A foam-bodied quadcopter has an opening in its back for assembly. This piece closes it, gives the craft a cockpit and carries the brand's graphics. Datum: craft centre, floor z = 0, nose −y.

- Sits on a rounded foam back. Half width at its foot and top height: 25 and z = 84 at y = −100; 45 and 91 at −50; 54 and 92 at 10; 37 and 84 at 70; 26 and 80 at 100.
- Covers an opening from y = −105 to 113, up to 77 mm wide in the middle.
- Clears an aerial that reaches z = 86 and loose leads at z = 80.
- Stays below z = 120.
- Weighs no more than 10 g, as it flies.
- Goes on after the electronics, with no access from inside.
- Takes light knocks when the craft lands upside down.
- 60,000 a year.

With 10 g for a cover some 230 mm long, the wall can be no more than about half a millimetre. Injection moulding can't fill that over such an area, so I vacuum-form ABS sheet and trim it. The formed wall is 0.38 mm, and about 16,500 mm² of it weighs roughly 7 g.

The inside follows the foam back with 0.05 mm left for glue, so the whole border is a bond and no screws are needed. The outline runs from y = −110 to 118 and up to 84 mm wide, which laps the opening by about 3 mm or more in plan.

A cockpit bulge rises from the back to z = 101. It clears the aerial by some margin, and its double curve stiffens the thin sheet where a flat roof would flap. Everything can be drawn off a raised tool in one direction.

The model, in FreeCAD:

```python
"""Canopy."""

import math
import FreeCAD as App
import Part
from FreeCAD import Vector

HULL_Z0 = 45
FOAM_DRAFT = 2  # degrees; the foam back's sides lean in by this
FUSELAGE = ((-198, 9, 64, 2.6), (-175, 16, 73, 3.2), (-150, 18.5, 77, 3.6), (-125, 20, 80, 3.6), (-100, 25, 84, 3.2), (-75, 34, 88, 2.9),
            (-50, 45, 91, 2.9), (-20, 53, 92, 2.9), (10, 54, 92, 2.9), (40, 52, 89, 2.8), (70, 37, 84, 2.9), (100, 26, 80, 3.4),
            (125, 22, 77.5, 4), (160, 20.5, 75.5, 4.4), (200, 15, 73.5, 4.4))
FUSELAGE_Z0, FUSELAGE_SECTIONS = HULL_Z0 + 0.5, 28
CANOPY_T, GLUE = 0.38, 0.05  # wall after forming, and bond line
CANOPY_EDGE = ((20, -110), (23.5, -90), (29, -70), (36, -45), (41, -20), (42, 5), (38, 35), (29.5, 65), (22.5, 92), (19, 118))
COCKPIT_Y, COCKPIT_Z, COCKPIT_R, COCKPIT_HALF = -10, 56, 45, 100
FOAM_SLOPE = math.tan(math.radians(FOAM_DRAFT))


def spline(points, parameters=None):
    curve = Part.BSplineCurve()
    if parameters is None:
        curve.interpolate(Points=points)
    else:
        curve.interpolate(Points=points, Parameters=[float(p) for p in parameters])
    return curve


def arch(y, half, top, fullness):
    """A superellipse arch that leans in by the draft."""
    high, spots = top - FUSELAGE_Z0, []
    for k in range(17):
        c, s = math.cos(k * math.pi / 16), abs(math.sin(k * math.pi / 16))
        r = (abs(c) ** fullness + s ** fullness) ** (-1 / fullness)
        spots.append(Vector((half - FOAM_SLOPE * high * s * r) * c * r, y, FUSELAGE_Z0 + high * s * r))
    return spline(spots, range(17))


def fuselage_row(y):
    """Half width, top and fullness at y, on smooth curves through the rows."""
    stations = [row[0] for row in FUSELAGE]
    curve = spline([Vector(*row[1:]) for row in FUSELAGE], stations)
    return tuple(curve.value(y))


def fuselage_stations():
    first, last = FUSELAGE[0][0], FUSELAGE[-1][0]
    return [first + (last - first) * k / (FUSELAGE_SECTIONS - 1) for k in range(FUSELAGE_SECTIONS)]


def fuselage(skin):
    arches = [arch(y, half + skin, top + skin, n) for y, (half, top, n) in ((y, fuselage_row(y)) for y in fuselage_stations())]
    wires = [Part.Wire([a.toShape(), Part.makeLine(a.EndPoint, a.StartPoint)]) for a in arches]
    return Part.makeLoft(wires, True, False, False, 8)


def canopy_form(skin):
    """The fuselage with the cockpit's blister, grown by skin."""
    center = Vector(0, COCKPIT_Y, COCKPIT_Z)
    front = center + Vector(0, COCKPIT_HALF + skin, 0)
    back = center - Vector(0, COCKPIT_HALF + skin, 0)
    bottom = center - Vector(0, 0, COCKPIT_R + skin)
    half_ellipse = Part.Ellipse(front, bottom, center).toShape(0, math.pi)
    profile = Part.Face(Part.Wire([half_ellipse, Part.makeLine(back, front)]))
    blister = profile.revolve(Vector(0, 0, COCKPIT_Z), Vector(0, 1, 0), 360)
    return fuselage(skin).fuse(blister)


def canopy_plan(z):
    right = spline([Vector(x, y, z) for x, y in CANOPY_EDGE])
    left = spline([Vector(-x, y, z) for x, y in CANOPY_EDGE])
    return Part.Face(Part.Wire([
        right.toShape(),
        Part.makeLine(right.EndPoint, left.EndPoint),
        left.toShape(),
        Part.makeLine(left.StartPoint, right.StartPoint),
    ]))


outside, inside, plan = canopy_form(GLUE + CANOPY_T), canopy_form(GLUE), canopy_plan(COCKPIT_Z + 2)
canopy = plan.extrude(Vector(0, 0, 2 * COCKPIT_R))
canopy = canopy.common(outside)
canopy = canopy.cut(inside)

result = canopy
Part.show(result)
```
